The foot of a robot is enclosed by a sheet-steel drum with a square connector bay on its near side. This part closes the top of the near half and of the bay, against dust and dropped objects.

Positions are from the turning axis, with y pointing away from the bay and z = 0 on the drum's top edge.
- Drum: 670 mm outside diameter, 3 mm wall.
- Bay: 470 mm wide, reaching to y = −350, with its top edge also at z = 0.
- A turning neck of 476 mm diameter rises through the middle.
- A removable lid covers the far half, from y = 0.5 mm on. Two steel tabs, 26 mm wide and 5 mm thick, are fixed under this part at x = ±316, from y = −25 mm on, and hold that lid.
- The column's underside sweeps past at least 15 mm above the drum's edge.
- The part stays on the drum for good. Hands reach its rim during service.
- Yearly need: 60.

One flat plate covers both the half ring and the bay, so there is no seam between them. It is 3 mm S235, like the drum, and is welded to it. That leaves 12 mm or more under the turning column.

The outline stands 4 mm outside drum and bay all round: radius 339 at the drum, and 478 mm wide out to y = −354 at the bay. This ledge gives a fillet weld a place under the rim. The bay's outer corners are rounded to 8 mm.

The opening is cut to 496 mm diameter, 10 mm clear of the neck all round. The straight edge stops at y = −0.5, so a 1 mm seam remains and the far lid can be drawn away freely.

Laser cutting needs no tool for this shape. All its edges are broken 0.4 mm on both faces for the hands that meet them, and the plate is painted with the drum.

The part in build123d (millimetres):

```python
"""Drum lid."""

from build123d import *

EDGE_BREAK = 0.4  # on cut edges that a hand meets
BASE_D = 830
GUARD_D = 670
GUARD_T = 3
GUARD_LIP = 4
GUARD_GAP = 1
HOUSING_W = 470
HOUSING_Y = -350
SKIRT_D = 476


def both(span):
    return -span / 2, span / 2


def outline(points, r=0):
    face = Face(Wire.make_polygon([(*p, 0) for p in points]))
    face = face if face.normal_at().Z > 0 else Face(Wire.make_polygon([(*p, 0) for p in reversed(points)]))
    return face.fillet_2d(r, face.vertices()) if r else face


def oblong(x0, x1, y0, y1, r=0):
    return outline([(x0, y0), (x1, y0), (x1, y1), (x0, y1)], r)


def prism(face, z0, z1):
    return Solid.extrude(Pos(0, 0, z0) * face, (0, 0, z1 - z0))


def drilled(table):
    """The cutters of a table of (hole, places)."""
    return [place * hole.tool() for hole, places in table for place in places]


def folded(web, flanges, t):
    """Web, bends and legs of a sheet that is bent with an inner radius of one thickness."""
    solids = [prism(web, 0, t)]
    for f in flanges:
        hinge = Axis((0, 0, 2 * t if f.up else -t), (1 if f.up else -1, 0, 0))
        bend = Solid.revolve(Plane.XZ * oblong(*both(f.width), 0, t), 90, hinge)
        solids += [f.frame * bend, f.frame * prism(f.leg, 0, t).rotate(hinge, 90)]
    return solids


def pierced(face, *holes):
    """The face less round holes, given as (diameter, points)."""
    return face.cut(*[Pos(*p) * Face(Wire.make_circle(d / 2)) for d, points in holes for p in points]).faces()[0]


def rims(plate, levels):
    """The outer edges of a flat plate's faces at these heights."""
    return [edge for z in levels for face in plate.faces().filter_by(Axis.Z) if abs(face.center().Z - z) < EDGE_BREAK for edge in face.outer_wire().edges()]


NEAR_HALF, FAR_HALF = (oblong(*both(BASE_D), way * GUARD_GAP / 2, way * BASE_D) for way in (-1, 1))
WHOLE_LID = pierced((Face(Wire.make_circle(GUARD_D / 2 + GUARD_LIP)) + oblong(*both(HOUSING_W + 2 * GUARD_LIP), HOUSING_Y - GUARD_LIP, 0, 8)).faces()[0], (SKIRT_D + 20, [(0, 0)]))
GUARD_LID = (WHOLE_LID & NEAR_HALF).faces()[0]
face = GUARD_LID
t = GUARD_T
holes = ()
flanges = ()
broken = (0, GUARD_T)

with BuildPart() as plate:
    add(folded(face, flanges, t))
    if broken:
        chamfer(rims(plate, broken), EDGE_BREAK)
    if holes:
        add(drilled(holes), mode=Mode.SUBTRACT)

result = plate.part
```
